- The load-carrying core of a stapler's handle.
- Datum: the handle's pivot; x forward along the handle, z up.
- Pivot rod: 8 mm, carried by a frame 29 mm wide; the rod's head and clip start at y = ±19.4.
- A hardened 8 x 40 mm pin sits fixed in this part at x 55, z 33 and drives an arm between its walls, 33.6 mm wide overall.
- A loose 6 mm pin, 34 mm long, crosses that arm and must be kept from sliding out. Its centre moves from x 102, z 21 to x 91, z 41 during the stroke.
- The arm's front corner rises to x 122, z 55 at the end of the stroke.
- Covers are fixed on a flat back at z 53.3, at x 150 and 200, from below.
- Load: 300 N down at x 250, 100,000 times. 40,000 a year.

300 N at 250 mm is 75 N m at the pivot. A channel with deep walls carries that in thin sheet, so I press it from 2 mm S355 and paint it black.

The walls' inner faces are 34.4 mm apart. That clears the arm and leaves the loose pin 0.4 mm, so the walls shut it in along its whole path and it needs no clips.

The arm's corner rises above the flat back, so the back runs only from x 130 to 211; behind that the channel is open at the top. The weakest section is just there, where two walls 21.5 mm deep stand alone: 300 x 120 / 308 mm³ = 117 MPa. Nearer the pivot the walls deepen to about 50 mm.

The pivot holes are 8.2 mm, to turn freely. Those for the driving pin are reamed to 8 mm for a press fit. Two 3.2 mm holes in the back take the covers' screws.

CAD program (CadQuery, mm):

```python
"""Lever. The origin is the pivot and z is up, but x runs rearward, so the brief's x values are negative here."""

import math

import cadquery as cq

HEAVY = 2
LEVER_W = 19.2
PLAY = 0.2
DRIVE_PIN = (-55, 33)
LEVER_TOP = 53.3
HANDLE_SCREWS = (-200, -150)


def outline(plane, *corners):
    """A polygon; a corner's third number is its radius."""
    points = [cq.Vector(c[0], c[1]) for c in corners]
    radii = [c[2] if len(c) > 2 else 0 for c in corners]
    line = plane.moveTo(points[0].x, points[0].y)
    for i in range(1, len(points)):
        p, r = points[i], radii[i]
        if not r:
            line = line.lineTo(p.x, p.y)
            continue
        a = (points[i - 1] - p).normalized()
        b = (points[(i + 1) % len(points)] - p).normalized()
        half = a.getAngle(b) / 2
        start = p + a * (r / math.tan(half))
        middle = p + (a + b).normalized() * (r / math.sin(half) - r)
        end = p + b * (r / math.tan(half))
        line = line.lineTo(start.x, start.y).threePointArc((middle.x, middle.y), (end.x, end.y))
    return line.close()


def channel(t, r, half, web, rim):
    """A long U along X, with the outside of its web at web."""
    base = cq.Workplane("XY", origin=(0, 0, rim))
    centered = (True, True, False)
    outside = base.box(800, 2 * half, web - rim, centered=centered).edges("|X and >Z").fillet(r + t)
    inside = base.box(800, 2 * (half - t), web - t - rim, centered=centered).edges("|X and >Z").fillet(r)
    return outside.cut(inside)


x, z = DRIVE_PIN
side = (
    outline(
        cq.Workplane("XZ", origin=(0, 25, 0)),
        (-211, 60),
        (-211, 41.5, 2),
        (-135, 28.5, 40),
        (-104, 17, 40),
        (-55, -2.5, 40),
        (12, -14, 11),
        (12, 10, 11),
        (x + 14, z + 15, 12),
        (-130, z + 15, 2),
        (-130, 60),
    )
    .pushPoints([(0, 0)])
    .circle((8 + PLAY) / 2)
    .pushPoints([DRIVE_PIN])
    .circle(8 / 2)
    .pushPoints([(-80, 27), (-34, 14)])
    .circle(12 / 2)
    .extrude(50)
)

screw_holes = (
    cq.Workplane("XY", origin=(0, 0, LEVER_TOP - 3))
    .pushPoints([(sx, 0) for sx in HANDLE_SCREWS])
    .circle(1.6)
    .extrude(6)
)

lever = channel(HEAVY, HEAVY, LEVER_W, LEVER_TOP, -30).intersect(side).cut(screw_holes)

result = lever
```
